To keep a heated water bath at one temperature, a propeller drives water down from the middle of the heating coil. Please design it, for 2,000 baths a year.

It goes on the lower end of a vertical stainless shaft. The shaft is 6 mm thick and ends in a flat shoulder. Below this is an M4 right-hand thread, 9.5 mm long, whose first 1.5 mm are relieved. Seen from above, the shaft turns clockwise at 2,600 rpm; the motor gives 18 W at most.

The coil's inside is 76 mm across, but its axis is 9 mm to the left of the shaft. A guard plate is 10.8 mm above the shoulder. Keep at least 10 mm from the coil and 5 mm from the guard.

The water is mostly at 37 to 60 °C, goes to 90 °C every week and can reach 100 °C. Detergent gets in during cleaning. The propeller is screwed on from below by hand, and must stay on.

Hot water with detergent rules out many cheap plastics, so I mould the propeller in PVDF, which bears both.

Three blades, 1.3 mm thick, are pitched at 30° so that clockwise turning pushes water down. Seen from above they don't overlap, so a mould of two halves needs no slides. But above each blade only the upper half can form the hub. A hub that tapered all the way from its top would widen upward there, by up to 0.06 mm in radius, and catch this half. So the hub's top 6 mm are a straight 7.6 mm cylinder, which comes free as the PVDF shrinks, and the taper starts below.

The diameter is 34 mm. On the side where the coil is nearest, its inside is 38 - 9 = 29 mm from the shaft, which leaves 29 - 17 = 12 mm of gap. The blades lie wholly below the shoulder, clear of the guard.

The hub is 7.6 mm thick at the top, so its end covers the 6 mm shoulder, and 1.8 mm of wall remains there round the M4 thread. The taper leaves 1.7 mm at the end of the shaft's tip and 1.2 mm where the cut thread ends. The thread is cut after moulding, 10.7 mm deep for a 9.5 mm tip, so the hub seats on the shoulder before the tip touches bottom. As it is right-handed, the water's drag tightens it. The hub is closed below and tapers to a blunt tip.

CAD program (FreeCAD, mm):

```python
"""Propeller."""

import FreeCAD as App
import Part
from FreeCAD import Vector

TIP_D = 4
TIP_PITCH = 0.7
TIP_L = 9.5
PROP_D, HUB_D, HUB_L = 34, 7.6, 15
HUB_STRAIGHT = 6  # down past the blades' upper faces at the hub, so that the upper mould half comes free
HUB_TAP, HUB_DRILL = TIP_L + 1.2, TIP_L + 2.4
BLADES, BLADE_T, BLADE_W, BLADE_PITCH, BLADE_Z = 3, 1.3, 11, -30, -5


def turned(*profile):
    """A solid of revolution about z, from (radius, z) points."""
    points = [Vector(r, 0, z) for r, z in profile]
    face = Part.Face(Part.makePolygon(points + points[:1]))
    return face.revolve(Vector(0, 0, 0), Vector(0, 0, 1), 360)


def blade_outline():
    ellipse = Part.Ellipse(Vector(PROP_D / 4 + 1.1, 0, 0), PROP_D / 4 - 1.1, BLADE_W / 2)
    return Part.Face(Part.Wire(ellipse.toShape()))


def blade(above, below):
    """What lies within a blade's outline, between two faces parallel to its pitched middle plane."""
    column = blade_outline().translated(Vector(0, 0, -40)).extrude(Vector(0, 0, 80))
    slab = Part.makeBox(100, 100, above + below, Vector(-50, -50, -below))
    pitched = App.Placement(Vector(0, 0, BLADE_Z), App.Rotation(Vector(1, 0, 0), BLADE_PITCH))
    return column.common(slab.transformed(pitched.toMatrix()))


def make_propeller():
    r = HUB_D / 2
    hub = turned((0, -HUB_L), (1, 0.3 - HUB_L), (r - 0.9, -TIP_L - 1.8), (r - 0.1, -TIP_L), (r, -HUB_STRAIGHT), (r, 0), (0, 0))
    one = blade(BLADE_T / 2, BLADE_T / 2)
    blades = [one.rotated(Vector(0, 0, 0), Vector(0, 0, 1), i * 360 / BLADES) for i in range(BLADES)]
    propeller = hub.multiFuse(blades).removeSplitter()
    down = Vector(0, 0, -1)
    propeller = propeller.cut(Part.makeCylinder(TIP_D / 2, HUB_TAP, Vector(0, 0, 0), down))
    propeller = propeller.cut(Part.makeCylinder((TIP_D - TIP_PITCH) / 2, HUB_DRILL, Vector(0, 0, 0), down))
    return propeller.removeSplitter()


result = make_propeller()
Part.show(result)
```
